This is the right half of the bracket that carries a tilting camera drum and its servo; 50,000 a year. Distances are rearward and up from the tilt axis, and rightward from the craft's middle plane.

- Drum: trunnion 3.0 across, to 9.1 right; its shoulder ends at 6.65.
- Servo: 11.0 to 19.0 rearward, 0 to 15.5 up, right end at 3.2. The left half holds its other end.
- Pinion on it: centre 15.0 rearward, 4.0 up, radius 7.25; its screw head ends at 7.7 right.
- Left half: a bar ends at 6.8 right, 8.0 rearward, 11.9 up, with a pilot for a 1.4 screw.
- Hull: opening reaches 10.6 right up to 4.7 above the axis, and 9.5 higher up. A floor underside 2.6 up has a screw pilot 14.7 rearward, 13.6 right. Supports 0.1 below the axis and 1.9 below it lie 4.5 to 5 rearward, 11.3 to 12.4 right.

A knock puts 5 N on this side's trunnion.

The pinion's screw head ends at 7.7, so behind the drum the bracket is a plate with its inner face at 8.3, 1 mm thick. Beside the drum it becomes an arm 2.5 thick, with a hub out to 10.3 that keeps 0.3 to the hull's opening.

Moulded PA6 makes the bore a plain bearing: 3.1 on a 3.0 trunnion. A knock of 5 N over about 3 x 1.7 mm is 1 MPa.

The servo must not shift in its seat. A cap grips its upper end, above the pinion, with small crush ribs on three sides, and a rib from the plate presses on its end face by 0.04.

The screw into the bar has a recessed head on 1.2 mm of floor. An ear with an open slot goes under the hull's floor. A spur between the hull's two supports passes vertical knocks on the camera into them, so the ear alone does not carry them.

CAD program (build123d, mm):

```python
"""Bracket right. x runs rearward and y up from the tilt axis, z leftward from the craft's middle plane, so this half lies at negative z.
Names that end in X, Y or Z go by the craft's own axes: across, rearward and up."""

from functools import cache
from math import atan2, cos, degrees, hypot, radians, sin, tan, acos
from build123d import *

DRAFT = 0.6  # on deep walls
SHELL = 1.0  # wall of covers, drum and bracket
SCREW_CLEAR = 1.6
HEAD_CLEAR = 3.1
FLOOR_Z = 19.6
EAR_X = 13.6
EAR_Y = -27
EAR_T = 1.2
SPUR_X, SPUR_Y, SPUR_Z = 12.4, (-37.2, -35), (15.2, 16.8)  # the spur, between the hull's two supports
TILT_Y = -41.7
TILT_Z = 17
TRUNNION_D = 3
TRUNNION_END = 9.1
TRUNNION_PLAY = 0.05
MODULE = 0.5
SECTOR_TEETH = 35
PINION_TEETH = 27
MESH_ANGLE = 15
CENTRES = MODULE * (SECTOR_TEETH + PINION_TEETH) / 2
SERVO_U, SERVO_V = CENTRES * cos(radians(MESH_ANGLE)), CENTRES * sin(radians(MESH_ANGLE))
SERVO_T = 8
SERVO_L = 15.5
SERVO_X = (-3.2, 9.5)
SERVO_PLAY, SERVO_BITE = 0.15, 0.04  # in its pocket; of the crush ribs that clamp it
FORK_X, FORK_R, FORK_HUB_X = (6.8, 9.3), 4.7, 10.3
BAR, BAR_R = (8, 11.9), 2.5  # the bracket's cross bar, from the tilt axis


def lean(height, angle=DRAFT):
    return abs(height) * tan(radians(angle))


def polar(r, angle, centre=(0, 0)):
    return (centre[0] + r * cos(radians(angle)), centre[1] + r * sin(radians(angle)))


def prism(points, z0, z1, draft=0.0):
    """A polygon that has its size at z0 and leans in by the draft toward z1."""
    pairs = list(zip(points, points[1:] + points[:1]))
    way = 1 if sum(a[0] * b[1] - a[1] * b[0] for a, b in pairs) > 0 else -1
    normals = [Vector(a[1] - b[1], b[0] - a[0]).normalized() * way for a, b in pairs]
    foot = Wire.make_polygon([(*p, z0) for p in points])
    if not draft:
        return Solid.extrude(Face(foot), (0, 0, z1 - z0))
    top = [Vector(*p, z1) + (m + n) * (lean(z1 - z0, draft) / (1 + m.dot(n))) for p, m, n in zip(points, normals[-1:] + normals, normals)]
    return Solid.make_loft([foot, Wire.make_polygon(top)], ruled=True)


def block(x0, x1, y0, y1, z0, z1, draft=0.0):
    return prism([(x0, y0), (x1, y0), (x1, y1), (x0, y1)], z0, z1, draft)


def turned(points, at=(0, 0)):
    """A profile of (radius, z), revolved about an axis along z."""
    return Solid.revolve(Face(Wire.make_polygon([(r, 0, z) for r, z in points])), 360, Axis.Z).translate((*at, 0))


def post(at, d, z0, z1, draft=0.0):
    return turned([(0, z0), (d / 2, z0), (d / 2 - lean(z1 - z0, draft), z1), (0, z1)], at)


ALONG = Location(Plane.XZ)  # x, y, z of a feature become the bracket's x, z, -y


def servo_box(grow, z0, z1, draft=0.0):
    t = SERVO_T / 2 + grow
    return block(SERVO_U - t, SERVO_U + t, SERVO_V - t, SERVO_V - SERVO_T / 2 + SERVO_L + grow, z0, z1, draft)


def servo_rib(angle, along, z0, z1):
    """A crush rib that enters at z0, on the face of the servo that looks toward that angle, so far along it."""
    half = (SERVO_L if angle % 180 else SERVO_T) / 2
    crest, root, way = half - SERVO_BITE, half + SERVO_PLAY + 0.2, 1 if z1 > z0 else -1
    rib = prism([(crest, along - 0.2), (root, along - 0.6), (root, along + 0.6), (crest, along + 0.2)], z0, z1)
    lead_in = prism([(root, z0), (root, z1), (crest - 0.1, z1), (crest - 0.1, z0 + 0.8 * way)], -10, 10).moved(ALONG)
    return (rib & lead_in).moved(Location((SERVO_U, SERVO_V + (SERVO_L - SERVO_T) / 2, 0), angle))


def fork_arm(side):
    """The arm from the pivot up to the cross bar."""
    way, span = degrees(atan2(BAR[1], BAR[0])), hypot(*BAR)
    turn = degrees(acos((FORK_R - BAR_R) / span))
    with BuildPart() as arm:
        with BuildSketch(Plane.XY.offset(side * FORK_X[0])):
            Circle(FORK_R)
            with Locations(BAR):
                Circle(BAR_R)
            Polygon(polar(FORK_R, way - turn), polar(BAR_R, way - turn, BAR), polar(BAR_R, way + turn, BAR), polar(FORK_R, way + turn), align=None)
        extrude(amount=side * (FORK_X[1] - FORK_X[0]))
        fillet(arm.edges().group_by(Axis.Z)[-1 if side > 0 else 0], 0.4)
        add(turned([(0, side * FORK_X[0]), (FORK_R + 0.1, side * FORK_X[0]), (FORK_R, side * (FORK_HUB_X - 0.6)), (FORK_R - 0.6, side * FORK_HUB_X), (0, side * FORK_HUB_X)]))
    return arm.part


def bracket_ear(side, root):
    """Screwed under the hull's floor through an open slot."""
    u, v = EAR_Y - TILT_Y, FLOOR_Z - TILT_Z
    ear = block(u - 2.3, u + 2.3, v - EAR_T - 0.03, v + 0.03, side * root, side * (EAR_X + 1.7), DRAFT)
    slot = block(u - SCREW_CLEAR / 2, u + SCREW_CLEAR / 2, v - 3, v + 3, side * (EAR_X - SCREW_CLEAR / 2), side * (EAR_X + 3))
    return ear - slot


def bracket_spur(side):
    """Takes a knock on the camera into the hull's supports."""
    (u0, u1), (v0, v1) = [y - TILT_Y for y in SPUR_Y], [z - TILT_Z for z in SPUR_Z]
    return [block(FORK_R - 1.5, u1, v0, 2.5, side * FORK_X[0], side * (FORK_X[1] - 0.5)), block(u0, u1, v0, v1, side * (FORK_X[1] - 0.5), side * SPUR_X, DRAFT)]


def bracket_bore(side):
    r = TRUNNION_D / 2 + TRUNNION_PLAY
    return turned([(0, side * FORK_X[0]), (r + 0.3, side * FORK_X[0]), (r, side * (FORK_X[0] + 0.3)), (r, side * (TRUNNION_END + 0.15)), (0, side * (TRUNNION_END + 0.15))])


def bracket_recess():
    return post(BAR, HEAD_CLEAR, -FORK_X[0] - EAR_T, -FORK_X[1])


def bracket_web(z0, z1):
    return prism([(2.5, 1), (SERVO_U - SERVO_T / 2 - 0.5, SERVO_V - 2), (SERVO_U - SERVO_T / 2 - 0.5, BAR[1] + 2), (BAR[0], BAR[1] + 2)], z0, z1)


@cache
def make_bracket_right():
    plate = SHELL - FORK_X[1]
    with BuildPart() as bracket:
        add(servo_box(SHELL + 0.15, plate, -FORK_X[1]))
        # a cap over the servo's upper end, with a rib that presses it home
        top = SERVO_V - SERVO_T / 2 + SERVO_L
        cap = servo_box(SHELL + 0.15, plate, SERVO_X[0] + 2, DRAFT) - servo_box(SERVO_PLAY - 0.05, plate, SERVO_X[0] + 2, -DRAFT)
        add(cap & block(0, 30, top - 3.6, 30, plate, 0, DRAFT))
        add(block(SERVO_U - 0.55, SERVO_U + 0.55, top - 3, top + 0.5, plate, SERVO_X[0] + SERVO_BITE, DRAFT))
        add([servo_rib(angle, along, SERVO_X[0] + 2, plate) for angle, along in ((0, 5.5), (90, 2), (90, -2), (180, -5.5))])
        add([fork_arm(-1), bracket_web(plate, -FORK_X[1]), bracket_ear(-1, FORK_X[1]), *bracket_spur(-1)])
        add([bracket_bore(-1), post(BAR, SCREW_CLEAR, -FORK_X[0], -FORK_X[1]), bracket_recess()], mode=Mode.SUBTRACT)
    return bracket.part


result = make_bracket_right()
```
